Inside the rear idler of a rubber-tracked vehicle, two 6004 ball bearings sit on a fixed 20 mm axle, pressed against shoulders in the hub that are 76 mm apart. This spacer keeps their inner rings, 27 mm outside, at the same distance when an M10 screw at the axle's end clamps the whole row. The hub turns round it at 60 rpm with a 37 mm bore. The bearings are sealed, and 240 spacers are needed a year.

The length decides how this piece works. If it were shorter than the 76 mm between the hub's shoulders, the end screw would squeeze the balls sideways, so both ends are faced on the lathe, square and to length.

The rest follows from stock tube: 6061-T6, 25.4 mm outside. That stays inside the 27 mm inner rings, so it can't touch the seals or outer rings, and it leaves 5.8 mm all round to the turning hub. The 20.4 mm bore slides over the axle without being a fit.

The wall is 2.5 mm. A 6004's inner ring has a chamfer of 0.6 to 1 mm at its bore. Between that and the spacer's 0.3 mm outer chamfer at least 100 mm² bears, so each 10 kN of clamping force gives up to 100 MPa. 6061-T6 yields at 240 MPa or more, so it is strong enough for 20 kN. Tightened in full, even an M10 of class 8.8 gives about 27 kN, or up to 270 MPa, which could crush the ends and shorten the spacer. So the end screw must be tightened to only 30 N m, which gives 15 to 20 kN. The spacer doesn't turn on anything, so it needs no hard surface.

The part in build123d (millimetres):

```python
"""Idler spacer."""

from build123d import *

SMALL_W = 12
IDLER_SEAT = 100
SPACER_TUBE = (25.4, 20.4)
IDLER_SPACER = IDLER_SEAT - 2 * SMALL_W


def contour(corners, inside=False):
    """A turned outline as (radius, z), from corners (diameter, z, chamfer) that run from one end face to the other."""
    way = 1 if inside else -1
    points = [Vector(c[0] / 2, c[1]) for c in corners]
    points = [points[0] + Vector(way, 0), *points, points[-1] + Vector(way, 0)]
    line = []
    for corner, before, here, after in zip(corners, points, points[1:], points[2:]):
        line += [here + (other - here).normalized() * corner[2] for other in (before, after)] if len(corner) > 2 else [here]
    return [(p.X, p.Y) for p in line]


def half_section(outside, bore=None):
    """The sketch that a turned piece is revolved from."""
    inner = contour(bore, True) if bore else [(0, outside[0][1]), (0, outside[-1][1])]
    with BuildSketch(Plane.XZ) as section:
        Polygon(*contour(outside), *inner[::-1], align=None)
    return section.sketch


def spacer_outlines(length, tube):
    return [(tube[0], 0, 0.3), (tube[0], length, 0.3)], [(tube[1], 0), (tube[1], length)]


length = IDLER_SPACER
tube = SPACER_TUBE

with BuildPart() as sleeve:
    revolve(half_section(*spacer_outlines(length, tube)), Axis.Z)

result = sleeve.part
```
